- 500 a year, for the stern of an underwater thruster. The part covers the shaft seal, keeps it in its bore, and carries the three struts of the duct.
- Datum: the front face, which lies against the seal (22 mm across). Distances run aft.
- Housing: a recess 52 mm across and 1 mm deep, with six M3 threads on a 44 mm circle, from azimuth 30.
- Shaft: 10 mm, turning at 3,700 rpm. A hub 18 mm across turns with it from 26 mm on.
- Struts: 6 mm tubes at 0, 120 and 240 degrees, leaning 22 degrees aft. Their axes meet the shaft's axis at 3 mm, and their feet stand 13.3 mm out from there. An M4 screw in each tube reaches 6.3 mm past the foot.
- Load: 57 N forward on each strut, 55 mm out from its foot.
- Sea water must be able to rinse the seal's lip.

Each strut brings nearly 3 N m to its foot, so a screw alone shouldn't carry it. The tube stands in a socket 6.05 mm wide and 3.5 mm deep, and the M4 screw draws it down into a thread that runs through to the bore, with 6.3 mm engaged.

I set the cone's flank square to the struts. Drill and socket then start on a surface that doesn't slope along the part. The flank runs from 35.8 mm down to 18.8 mm, close to the hub behind it. At 24.5 mm long, the part stops 1.5 mm short of that hub.

A flange 3.5 mm thick fits the recess and takes six countersunk M3 screws. Its face laps the seal's rim round an 18 mm room. The bore is 11 mm, half a millimetre clear of the shaft, and three 3 mm holes between the struts let water in and out.

It is 6061-T6, turned and hard anodised. The sockets are cut on an angle plate.

The model, in FreeCAD:

```python
"""Tail cone."""

import math

import FreeCAD as App
import Part
from FreeCAD import Vector

EDGE = 0.3  # edge break
LEAD = 0.5  # lead-in chamfer
FIT = 0.05  # play of a pilot in its bore
TUBE_L = 140
RING_SCREWS = 6
RING_SCREW_TURN = 30
M3_CLEAR, M3_SINK = 3.4, 6.72  # ISO 10642 heads
FLANGE_T = 8
TAIL_Y = TUBE_L / 2
CONE_PILOT_D, CONE_PILOT_L = 52, 1
CONE_FLANGE_T, CONE_PCD, CONE_L, CONE_BORE = 3.5, 44, 24.5, 11
CONE_Y = TAIL_Y + FLANGE_T - CONE_PILOT_L
FLUSH_ROOM_D, FLUSH_ROOM_L, FLUSH_HOLE_D = 18, 2, 3  # water washes the outer lip and drains between the struts
POST_D = 6
SOCKET_D = POST_D + FIT
M4_D = 4
DUCT_D = 138.5
LIP_R = 3.5
DUCT_Y = 100
STRUTS, STRUT_LEAN, STRUT_CROSS_Y = 3, 22, 80  # their axes meet on the shaft's axis
LEAN_COS, LEAN_SIN = math.cos(math.radians(STRUT_LEAN)), math.sin(math.radians(STRUT_LEAN))
INLET_S = (DUCT_D / 2 - LIP_R) * LEAN_COS + (DUCT_Y + LIP_R - STRUT_CROSS_Y) * LEAN_SIN - LIP_R  # along a strut to the inlet cone, which is square to it
DUCT_SCREW_WALL = 4
DUCT_SEAT_S = INLET_S + DUCT_SCREW_WALL
STRUT_L = 57
STRUT_FOOT_S, STRUT_SOCKET_L = DUCT_SEAT_S - STRUT_L, 3.5


def polar(r, degrees):
    return r * math.cos(math.radians(degrees)), r * math.sin(math.radians(degrees))


def turns(count, first=0):
    return [first + 360 * k / count for k in range(count)]


def outward(degrees, r, z=0, lean=0):
    """A place r from the point z on the axis, with its own z pointing away from that point."""
    turn = App.Rotation(Vector(0, 0, 1), degrees) * App.Rotation(Vector(0, 1, 0), 90 - lean)
    return App.Placement(Vector(0, 0, z), turn) * App.Placement(Vector(0, 0, r), App.Rotation())


def section(outside, inside=()):
    """The half section of a round piece from its outer and inner profile, both listed with z rising."""
    inside = inside or [(0, outside[0][1]), (0, outside[-1][1])]
    points = [Vector(d / 2, 0, z) for d, z in outside + inside[::-1]]
    return Part.Face(Part.makePolygon(points + points[:1]))


def revolved(half):
    return half.revolve(Vector(0, 0, 0), Vector(0, 0, 1), 360)


def drill(d, depth):
    """A round hole below z = 0."""
    return Part.makeCylinder(d / 2, depth, Vector(0, 0, -depth))


RING_TURNS = turns(RING_SCREWS, RING_SCREW_TURN)


def socket(depth):
    """The room for a strut's foot below z = 0, with its lead-in."""
    return revolved(section([(SOCKET_D, -depth), (SOCKET_D, -EDGE), (SOCKET_D + 2 * EDGE, 0), (SOCKET_D + 2 * EDGE, LEAD)]))


CONE_HOLES = [polar(CONE_PCD / 2, a) for a in RING_TURNS]
CONE_FLANK_S = STRUT_FOOT_S + STRUT_SOCKET_L


def cone_d(z):
    """The tail cone's diameter at z; its flank is square to the struts."""
    return 2 * (CONE_FLANK_S - (CONE_Y + z - STRUT_CROSS_Y) * LEAN_SIN) / LEAN_COS


CONE_OUTSIDE = [(CONE_PILOT_D - FIT - 2 * EDGE, 0), (CONE_PILOT_D - FIT, EDGE), (CONE_PILOT_D - FIT, CONE_FLANGE_T - EDGE),
                (CONE_PILOT_D - FIT - 2 * EDGE, CONE_FLANGE_T), (cone_d(CONE_FLANGE_T), CONE_FLANGE_T), (cone_d(CONE_L), CONE_L)]
CONE_INSIDE = [(FLUSH_ROOM_D, 0), (FLUSH_ROOM_D, FLUSH_ROOM_L), (CONE_BORE, FLUSH_ROOM_L), (CONE_BORE, CONE_L)]


def along_struts(s, origin_y, turn=0):
    """The three places s along the struts, for a piece whose z = 0 lies at origin_y."""
    return [outward(a, s, STRUT_CROSS_Y - origin_y, STRUT_LEAN) for a in turns(STRUTS, turn)]


STRUT_HOLE_L = 9  # through to the bore; threadlocker seals the thread
FLUSH_PLACES, FLUSH_HOLE_L = along_struts(CONE_FLANK_S, CONE_Y, 180 / STRUTS), STRUT_SOCKET_L + STRUT_HOLE_L

cone = revolved(section(CONE_OUTSIDE, CONE_INSIDE))
for x, y in CONE_HOLES:
    cone = cone.cut(Part.makeCylinder(M3_CLEAR / 2, CONE_FLANGE_T, Vector(x, y, 0)))
    cone = cone.cut(Part.makeCone(0, M3_SINK / 2, M3_SINK / 2, Vector(x, y, CONE_FLANGE_T - M3_SINK / 2)))
for place in along_struts(CONE_FLANK_S, CONE_Y):
    cone = cone.cut(socket(STRUT_SOCKET_L).transformed(place.toMatrix()))
    cone = cone.cut(drill(M4_D, STRUT_SOCKET_L + STRUT_HOLE_L).transformed(place.toMatrix()))
for place in FLUSH_PLACES:
    cone = cone.cut(drill(FLUSH_HOLE_D, FLUSH_HOLE_L).transformed(place.toMatrix()))

result = cone.removeSplitter()
Part.show(result)
```
